In a sack gripper, two parallel 20 mm shafts 70 mm apart turn in opposite senses. A yoke between them moves 40 mm in a straight line and must swing each shaft through 96 degrees, evenly about level. It does this through an 8 mm pin on each shaft's lever, which slides in the yoke's groove. The levers point at each other and lie in the same plane. The yoke passes 1 mm in front of their faces and 1 mm from each shaft. The yoke pushes with 1178 N, shared by both. A sloping sheet passes 16.1 mm from each shaft's centre, and a slot 14 mm wide lets the lever's end dip through the floor below. Pellets fall beneath, so nothing may rust or work loose. A year's machines take 440.

A 40 mm stroke over 48 degrees each side of level fixes the radius: 20 / sin 48° = 27 mm. The end round the pin has a 7.5 mm radius, so the lever reaches 34.5 mm. Two facing levers then pass with 1 mm between them.

The hub is 29 mm across, which leaves 1.6 mm to the sloping sheet and 4.4 mm of wall round the 20.2 mm bore. The lever is welded to its shaft, so no key or screw can drop into the pellets. The weld goes only on the face away from the yoke, as a bead on the other face would stand in the yoke's way.

Each lever takes 589 N. At the hub's edge, 12.5 mm from the pin, that is 7.4 Nm on a section of 8 x 15 mm, about 25 MPa.

The blank is laser-cut from 8 mm stainless 304, which suits 440 a year without a press tool. Only the pin hole is reamed, to 7.97 mm, so that the pin presses in tight. The thickness leaves 3 mm on each side in the floor's slot.

CAD program (FreeCAD, mm):

```python
"""Crank."""

import FreeCAD as App
import Part
from FreeCAD import Vector

HOOK_SHAFT_D = 20
CRANK_R = 27
CRANK = 8
CRANK_HUB = 29
PIN_D = 8
PIN_HOLE = PIN_D - 0.03

z = -CRANK / 2
r = 15 / 2

hub = Part.makeCylinder(CRANK_HUB / 2, CRANK, Vector(0, 0, z))

arm_wire = Part.Wire([
    Part.LineSegment(Vector(0, -r, z), Vector(CRANK_R, -r, z)).toShape(),
    Part.Arc(Vector(CRANK_R, -r, z), Vector(CRANK_R + r, 0, z), Vector(CRANK_R, r, z)).toShape(),
    Part.LineSegment(Vector(CRANK_R, r, z), Vector(0, r, z)).toShape(),
    Part.LineSegment(Vector(0, r, z), Vector(0, -r, z)).toShape(),
])
arm = Part.Face(arm_wire).extrude(Vector(0, 0, CRANK))

shaft_hole = Part.makeCylinder(HOOK_SHAFT_D / 2 + 0.1, CRANK, Vector(0, 0, z))
pin_hole = Part.makeCylinder(PIN_HOLE / 2, CRANK, Vector(CRANK_R, 0, z))

p = hub.fuse(arm).removeSplitter()
p = p.cut(shaft_hole).cut(pin_hole)

result = p.removeSplitter()
Part.show(result)
```
